We need a part that holds a small gearmotor down on a circuit board, in a two-wheel classroom robot. Datum: the board's top face, under the centre of the gearbox's front face; y points outward along the shaft.

The gearbox is 12 mm wide, 10 mm high and 9 mm long. Its end plates are 0.8 mm thick, and the top is open just inside each. A post stands in that gap, starting 3.4 mm off centre. The motor's rear edge is at y = −24. The 1.6 mm board has two 2.2 mm holes at x = ±9.9, y = −3.8. Other components start 14 mm to each side, 13 mm inboard of y = −7.5 and 8 mm inboard of y = −12.1, and the wheel starts at y = 2.9.

A hand can push the wheel up with 20 N at y = 6.4. Fitting or pulling the wheel puts up to 64 N along the shaft. Stall torque is 0.031 N m. Indoor use; 6,000 a year.

A saddle over the gearbox, moulded in ABS and parted at the board face, so tunnel, ears and nut pockets all draw straight with 0.6° draft. Walls and roof are 1.2 mm.

The tunnel is 12.2 mm wide at the roof. A 0.2 mm bead there crushes on the gearbox and clamps it with an estimated 20 to 35 N. The wheel's lever pulls on the roof with 20 × 30.4 / 19.5 = 31 N, about 33 MPa if simply supported; that needs a test.

Two ribs drop just inside the end plates with 0.1 mm of play, one for each direction. At 6.4 × 0.9 mm, 64 N shears one at 11 MPa. They are narrow enough to miss the post.

The ears are 2.9 mm high. Hexagonal pockets, 4.2 mm across flats, keep M2 nuts from turning while screws come from below, and leave 1.3 mm under each nut. The walls' inner edges lean 3° at both open ends, so that the mould's halves shut there without rubbing.

The model, in build123d:

```python
"""Motor bracket. Saddle over the gearbox. The origin lies on the board, under the gearbox's front face; +y is outward."""

from math import radians, tan
from build123d import *

SCREW_HOLE_D = 2.2
NUT_AF, NUT_H = 4, 1.6  # ISO 4032
MOTOR_W = 12
MOTOR_H = 10
MOTOR_FACE_Y = 31.6
GEARBOX_L = 9
PLATE_T = 0.8
BRACKET_W, BRACKET_L, BRACKET_ROOF, BRACKET_EDGE_R = 14.8, 12, 1.2, 0.6
BRACKET_PLAY, DRAFT = 0.2, 0.6
MOUTH_L, MOUTH_LEAN = 1, 3  # the edges of both open ends lean, so that the mould's halves shut there without rubbing
GRIP_W, GRIP_H = 0.5, 0.2  # crush bead under the roof
EAR_PITCH, EAR_D, EAR_H, EAR_ROOT_R = 19.8, 6.8, 2.9, 1.2
EAR_Y = 27.8
NUT_PLAY = 0.2
RIB_W, RIB_T, RIB_H = 6.4, 0.9, 0.7
LOW = (Align.CENTER, Align.CENTER, Align.MIN)


def bracket_tunnel():
    """The room for the 12 x 10 section of an N20 gearmotor."""
    with BuildPart() as tunnel:
        with BuildSketch(Plane.XY.offset(MOTOR_H)):
            Rectangle(MOTOR_W + BRACKET_PLAY, 3 * BRACKET_L)
        extrude(amount=-MOTOR_H, taper=-DRAFT)
        fillet(tunnel.edges().filter_by(Axis.Y).group_by(Axis.Z)[-1], BRACKET_EDGE_R / 2)
    return tunnel.part


def bracket_mouths():
    """The room at both open ends. It chamfers each wall's inner edge, from nothing at the roof to 0.4 at the board."""
    with BuildPart() as mouths:
        for z in (0, MOTOR_H):
            lean = (MOTOR_H - z) * tan(radians(MOUTH_LEAN))
            edge, end = (MOTOR_W + BRACKET_PLAY) / 2 + lean, -z * tan(radians(DRAFT))
            half = [(edge - MOUTH_L, end - MOUTH_L), (edge, end), (edge, MOUTH_L + lean)]
            with BuildSketch(Plane.XY.offset(z)):
                Polygon(*half, *[(-x, y) for x, y in half[::-1]], align=None)
        loft(ruled=True)
        mirror(about=Plane.XZ.offset(BRACKET_L / 2))
    return mouths.part


ear_y = EAR_Y - MOTOR_FACE_Y
with BuildPart() as ears:
    with BuildSketch() as plan, Locations((0, ear_y)):
        SlotCenterToCenter(EAR_PITCH, EAR_D)
        Rectangle(BRACKET_W - BRACKET_EDGE_R, EAR_D / 2 + 2 * EAR_ROOT_R, align=(Align.CENTER, Align.MAX))
        fillet([v for v in plan.vertices() if abs(v.Y - ear_y + EAR_D / 2) < 0.01 and abs(v.X) < BRACKET_W / 2], EAR_ROOT_R)
    extrude(amount=EAR_H)
    draft(ears.faces().filter_by(lambda f: abs(f.normal_at().Z) < 0.5), Plane.XY, DRAFT)
    fillet(ears.edges().group_by(Axis.Z)[-1], BRACKET_EDGE_R / 2)
with BuildPart() as bracket:
    with BuildSketch():
        Rectangle(BRACKET_W, BRACKET_L, align=(Align.CENTER, Align.MAX))
    extrude(amount=MOTOR_H + BRACKET_ROOF, taper=DRAFT)
    fillet(bracket.edges().filter_by(lambda e: e.center().Z > 1), BRACKET_EDGE_R)
    add(ears.part)
    add(bracket_tunnel(), mode=Mode.SUBTRACT)
    add(bracket_mouths(), mode=Mode.SUBTRACT)
    # This bead is drawn into the gearbox's plates; it bows the roof and crushes, and so clamps with 20 to 35 N
    with BuildSketch(Plane.XY.offset(MOTOR_H)):
        Rectangle(GRIP_W, GEARBOX_L, align=(Align.CENTER, Align.MAX))
    extrude(amount=-GRIP_H, taper=30)
    # Two ribs stand against the inner faces of the gearbox's end plates
    inset = PLATE_T + RIB_T / 2 + BRACKET_PLAY / 2
    with BuildSketch(Plane.XY.offset(MOTOR_H)), Locations((0, -inset), (0, inset - GEARBOX_L)):
        Rectangle(RIB_W, RIB_T)
    extrude(amount=-RIB_H, taper=2 * DRAFT)
    with BuildSketch(Plane.XY.offset(EAR_H - NUT_H)), Locations((0, ear_y)), GridLocations(EAR_PITCH, 0, 2, 1):
        RegularPolygon((NUT_AF + NUT_PLAY) / 2, 6, major_radius=False, rotation=30)
    extrude(amount=NUT_H, taper=-DRAFT, mode=Mode.SUBTRACT)
    with Locations((0, ear_y)), GridLocations(EAR_PITCH, 0, 2, 1):
        Cylinder(SCREW_HOLE_D / 2, EAR_H, align=LOW, mode=Mode.SUBTRACT)

result = bracket.part
```
